In a walking robot's ankle, this part joins the foot to the front roll pin and to the two rods that move the foot. The datum is the ankle's centre, x forward and z up. The 10 mm roll pin lies along x and runs in a flanged bush, 12 mm outside and 8 mm long, whose flange sits against the part at x = 15. The foot's flat top is at z = -32. The rods' ball joints have their centres at x = 42, y = ±22, z = -17; each ball is 18 mm wide along y, with a 6.1 mm bore and end faces 8.4 mm across, and takes an M6 × 25 screw. Each rod pulls or pushes with up to 1.8 kN, roughly upright, and a heel strike puts 1.6 kN on the bush. Six hundred are needed a year.

Bush and rods lie only 23 mm apart along the foot, so one solid block carries both. It is milled from 7075, then tumbled and anodised.

An upright 8 mm wall with a 13 mm radius round the pin holds the bush, which sees 1,600 / (10 × 8) = 20 MPa. In front of it a nose, 26 mm wide and 21.5 mm high, reaches to x = 50. The balls sit at its sides, y = ±13. One M6 thread runs right through, so both screws share a single drilling. The balls overhang the nose by 9 mm to their centres, and that joint needs a fatigue test. Nor can a ball bear on the aluminium itself. 1.8 kN × 9 mm = 16.2 N m puts 386 MPa on the edge of a ball's end face, and the screw must clamp with as much again, 10.1 kN, to keep the joint shut: 770 MPa on 7075, which yields near 500. So each side has a seat 1.6 mm deep and 12.2 mm wide, open at the top, for a hardened washer 12 mm across and 1.6 mm thick, which lies flush and leaves the ball in its place. With the screw tightened to 12 kN, the aluminium under the washer sees 148 MPa from the screw and 122 MPa from the rod, 270 MPa in all. Behind a washer an M6 × 25 would reach only 5.4 mm into the thread. The ankle's designer is therefore asked for the two washers and for M6 × 30 screws of class 12.9, which reach 10.4 mm and end 2 mm apart.

Three M4 screws come up from the foot. Two of them stand at x = 42, in line with the rods. If they alone take a pull of 1.8 kN a side, each sees 205 MPa. Roll loads them harder, as the rods stand 15 mm further out than these screws: with one rod pulling and the other pushing, 1.8 kN × 44 mm = 79 N m tips the block over its lower edge, 13 mm from the middle. The screw 20 mm from that edge then takes up to 4.0 kN, or 451 MPa. So the M4 screws must be of class 12.9, tightened to about 6.5 kN; class 8.8, at about 4 kN, has nothing in hand. Two 4 mm dowels at x = 30 place the block on the foot.

CAD program (CadQuery, mm):

```python
"""Front block. The front roll bearing's block, with the nose that both rods pull on."""

import cadquery as cq

PITCH = {2: 0.4, 2.5: 0.45, 3: 0.5, 4: 0.7, 5: 0.8, 6: 1, 8: 1.25}
SEAT = 0.02
FRAME_DOWEL = (4, 12)


def pm(value):
    return (-value, value)


SMALL_OUT = 8
PLATE = 8
ANKLE_FACE = 17
ANKLE_FORK, ANKLE_EYE = (15, 23), 13
ANKLE_BUSH = (10, 12, 8, 18)
BALL_WIDTH = 18
CRANK_BALL_X = ANKLE_FACE + SMALL_OUT + PLATE + BALL_WIDTH / 2
FOOT_BALL = cq.Vector(CRANK_BALL_X, ANKLE_EYE + BALL_WIDTH / 2, -17)
BALL_WASHER = (12, 1.6)  # hardened, let in flush under each ball: outside, thickness
FOOT_TOP = -32
FRONT_BLOCK_SCREWS = [(20, 0), (FOOT_BALL.x, 7), (FOOT_BALL.x, -7)]
FRONT_BLOCK_DOWELS = [(30, y) for y in pm(8)]


def drill(points, d, depth):
    """Holes that enter at the foot's face and run upwards."""
    return cq.Workplane("XY", origin=(0, 0, FOOT_TOP)).pushPoints(points).circle(d / 2).extrude(depth)


eye = (
    cq.Workplane("YZ", origin=(ANKLE_FORK[0], 0, 0))
    .moveTo(-ANKLE_EYE, FOOT_TOP)
    .lineTo(ANKLE_EYE, FOOT_TOP)
    .lineTo(ANKLE_EYE, 0)
    .threePointArc((0, ANKLE_EYE), (-ANKLE_EYE, 0))
    .close()
    .extrude(ANKLE_FORK[1] - ANKLE_FORK[0])
)
nose = (
    cq.Workplane("XZ")
    .polyline([(ANKLE_FORK[1], FOOT_TOP), (FOOT_BALL.x + 8, FOOT_TOP), (FOOT_BALL.x + 8, -10.5), (ANKLE_FORK[1], -10.5)])
    .close()
    .extrude(ANKLE_EYE, both=True)
    .edges("|Y and >X and >Z")
    .fillet(7)
)
block = eye.union(nose)
block = block.cut(cq.Workplane("YZ", origin=(ANKLE_FORK[0], 0, 0)).circle(ANKLE_BUSH[1] / 2).extrude(ANKLE_BUSH[2]))

washer_r = BALL_WASHER[0] / 2 + 0.1
for way in (1, -1):  # the washers' seats, open at the top, where only a sliver would stand
    seat = (
        cq.Workplane("XZ", origin=(0, way * ANKLE_EYE, 0))
        .center(FOOT_BALL.x, FOOT_BALL.z / 2)
        .slot2D(-FOOT_BALL.z + 2 * washer_r, 2 * washer_r, 90)
        .extrude(way * BALL_WASHER[1])
    )
    block = block.cut(seat)

block = block.cut(cq.Workplane("XZ").center(FOOT_BALL.x, FOOT_BALL.z).circle(6 / 2).extrude(ANKLE_EYE, both=True))

# tapped holes; the core hole of a blind one runs on for two pitches
block = block.cut(drill(FRONT_BLOCK_SCREWS, 4, 8.5))
block = block.cut(drill(FRONT_BLOCK_SCREWS, 4 - PITCH[4], 8.5 + 2 * PITCH[4]))

# reamed blind holes that dowels are pressed into for half their length
block = block.cut(drill(FRONT_BLOCK_DOWELS, FRAME_DOWEL[0] - SEAT, FRAME_DOWEL[1] / 2 + 1))

result = block
```
